A robot's hatch lid is opened by hand for the battery, and must shut out splashing water each time. This part seals it. One a machine, 100 a year.

From the hatch's centre, in mm:
- The rim's flat top has its outer edge at x ±388, y ±194. Its inner edge is at x ±352 across the ends and y ±180 along the sides.
- Four M8 hand knobs pull the lid down at x ±367, y ±147. Round each are metal stops, 20 across, that leave a 4 mm gap between lid and rim.
- The seal stays on the lid when it is lifted off.
- The lid's skirt hangs outside the rim and sheds most of the water.
- Water must not get in past the knobs' studs.

The knobs close the lid by hand, and the skirt has already turned most of the water away. So this can be a soft foam in a narrow band. It is 6 mm thick, and the stops squeeze it by a third to 4 mm, however hard a knob is turned.

The outline is 776 × 388 mm, out to the edge of the rim's flat top. A band 10 mm wide leaves 4 mm of flat inside it along the sides.

The studs stand inside the band, so each gets its own ring, 30 mm across with a 21 mm hole that clears the 20 mm stop. The rings overlap the band, and their inner edges just reach the edge of the rim at x 352.

The whole seal is laser-cut from sheet as one piece and glued to the lid.

The model, in build123d:

```python
"""Lid gasket."""

from build123d import *

SHEET_T, SHEET_R = 2, 2  # rim and inner sheet parts
LID_FOAM, LID_WASHER, LID_BAND = 6, (20, 10.5, 2), 10  # squeezed by a third, to a rivet nut's head and a washer
RIM_X = 392
RIM_Y = 198
KNOBS = [(a * 367, b * 147) for a in (-1, 1) for b in (-1, 1)]


def holes(points, d):
    """Round holes in the sketch that is open."""
    with Locations(*points):
        Circle(d / 2, mode=Mode.SUBTRACT)


length, width = [2 * (half - SHEET_T - SHEET_R) for half in (RIM_X, RIM_Y)]
with BuildPart() as gasket:
    with BuildSketch():
        RectangleRounded(length, width, 3)
        RectangleRounded(length - 2 * LID_BAND, width - 2 * LID_BAND, 3, mode=Mode.SUBTRACT)
        with Locations(*KNOBS):
            Circle((LID_WASHER[0] + LID_BAND) / 2)
        holes(KNOBS, LID_WASHER[0] + 1)
    extrude(amount=LID_FOAM)

result = gasket.part
```
